This is the floor of a drone's battery case: it carries 3.8 kg of lithium cells, closes the case against spray, and slides on a metal tray between two rails whose grooves are 3.5 mm high and reach 99.5 mm from the centre line, under lips that start at 95 mm. From the pack's centre, x to the nose and y to port: a cover, 224 × 186 mm outside with a 2 mm wall, sits 4 mm above the tray on a 1.5 mm foam gasket, and takes M3 screws from below, in columns of 6.5 mm radius on its flanks at x = −88, 0 and 88, y = ±88.5, and in ears outside its end walls at (±116.5, ±48) mm. A sprung M10 × 1 plunger stands at (−127, 62), the case must breathe through a membrane as the cells warm, by way of an opening in the tray from x = −88 to −12 and y = 14 to 84 mm, and 1,000 are needed a year.

Lithium cells call for a flame-retardant plastic, so the base is moulded in PC-ABS V0, with a 3 mm floor.

The floor is itself the runner. It reaches 99 mm from the centre line, 4 mm under each lip, with 0.5 mm of play in height. All ten screw heads are sunk, so the underside slides freely.

Round each screw a pad stands 1 mm high, and the cover stops on it. The gasket is then squeezed from 1.5 to 1 mm, however hard the screws are driven. A lip 3 mm high centres the cover, 0.3 mm inside its wall, and steps in round the flank screws. The four end screws sit in small lugs that hold the floor's ends up to the cover.

At the tail a 26 mm wide tongue carries the plunger outside the case. Its boss rises to 10 mm and is tapped after moulding, which needs no unscrewing core. A 4 mm hole beneath the membrane, over the tray's opening, lets the case breathe.

CAD program (CadQuery, mm):

```python
"""Battery base."""

import cadquery as cq

SIDES = (1, -1)
CORNERS = ((1, -1), (1, 1), (-1, 1), (-1, -1))  # front right, front left, rear left, rear right
SUNK_HEAD = (6.72, 1.86)  # ISO 10642 M3
CLEAR = {3: 3.4, 4: 4.5, 5: 5.5}
BATTERY = (224, 186, 84)
CASE_WALL = 2
CASE_CORNER = 10
CASE_FLOOR = 3
CASE_FLANGE = 6
CASE_SCREW_XS = (-88, 0, 88)
CASE_SCREW_Y = 88.5
WELL_R = 4.5
CASE_EAR_X = 116.5
CASE_EAR_Y = 48
CASE_LUG_W = 11
CASE_FILLET = CASE_WALL / 2  # in the cover, where its screw columns meet its wall; the lip's corners are rounded to suit
CASE_GAP = 1
CASE_LIP = (1.6, 3)
CASE_PAD_D = 6
LATCH_X = -127
LATCH_Y = 62
LATCH_R = 13
LATCH_BOSS = (16, 10)
LATCH_THREAD = (10, 1)
BREATHER, BREATHER_D = (-44, 82), 4

WELL_SPOTS = [(x, side * CASE_SCREW_Y) for x in CASE_SCREW_XS for side in SIDES]
CASE_EARS = [(sx * CASE_EAR_X, sy * CASE_EAR_Y) for sx, sy in CORNERS]
CASE_SPOTS = WELL_SPOTS + CASE_EARS


def inside_rim(gap):
    """What lies so far inside the cover's rim and screw columns."""
    inset = CASE_WALL + gap
    column_r = WELL_R + inset
    floor = cq.Workplane("XY", origin=(0, 0, CASE_FLOOR))
    columns = (
        floor.pushPoints([(x, 1.5 * y) for x, y in WELL_SPOTS])
        .slot2D(CASE_SCREW_Y + 2 * column_r, 2 * column_r, 90)
        .extrude(CASE_LIP[1])
    )
    plug = (
        cq.Workplane("XY", origin=(0, 0, CASE_FLOOR))
        .rect(BATTERY[0] - 2 * inset, BATTERY[1] - 2 * inset)
        .extrude(CASE_LIP[1])
        .edges("|Z")
        .fillet(CASE_CORNER - inset)
        .cut(columns)
    )
    if gap < CASE_FILLET:
        plug = (
            plug.edges("|Z")
            .filter(
                lambda e: abs(e.Center().x) < BATTERY[0] / 2 - CASE_CORNER - 1
                and abs(e.Center().y) > CASE_SCREW_Y + 1
            )
            .fillet(CASE_FILLET - gap)
        )
    return plug


latch_arm = (
    cq.Workplane("XY")
    .center(LATCH_X / 2, LATCH_Y)
    .slot2D(abs(LATCH_X) + 2 * LATCH_R, 2 * LATCH_R)
    .extrude(CASE_FLOOR)
)
ears = (
    cq.Workplane("XY")
    .pushPoints([(0.75 * x, y) for x, y in CASE_EARS])
    .slot2D(CASE_EAR_X / 2 + CASE_LUG_W, CASE_LUG_W)
    .extrude(CASE_FLOOR)
)
base = (
    cq.Workplane("XY")
    .rect(BATTERY[0], BATTERY[1] + 2 * CASE_FLANGE)
    .extrude(CASE_FLOOR)
    .edges("|Z")
    .fillet(CASE_CORNER)
    .union(latch_arm)
    .union(ears)
    .faces(">Z")
    .workplane(origin=(0, 0, 0))
    .pushPoints([BREATHER])
    .hole(BREATHER_D)
)

# the lip that centres the cover
lip = inside_rim(0.3).cut(inside_rim(0.3 + CASE_LIP[0]))
pads = (
    cq.Workplane("XY", origin=(0, 0, CASE_FLOOR))
    .pushPoints(CASE_SPOTS)
    .circle(CASE_PAD_D / 2)
    .extrude(CASE_GAP)
)
boss = cq.Workplane(
    obj=cq.Solid.makeCone(
        (LATCH_BOSS[0] + 0.4) / 2,
        LATCH_BOSS[0] / 2,
        LATCH_BOSS[1] - CASE_FLOOR,
        cq.Vector(LATCH_X, LATCH_Y, CASE_FLOOR),
    )
)
base = base.union(lip).union(pads).union(boss)

# countersunk screws from below
base = (
    base.faces("<Z")
    .workplane(origin=(0, 0, 0))
    .pushPoints(CASE_SPOTS)
    .cskHole(CLEAR[3], SUNK_HEAD[0] + 0.4, 90)
)

# the latch's thread stands at its major diameter
result = (
    base.faces(">Z")
    .workplane(origin=(LATCH_X, LATCH_Y, 0))
    .hole(LATCH_THREAD[0])
)
```
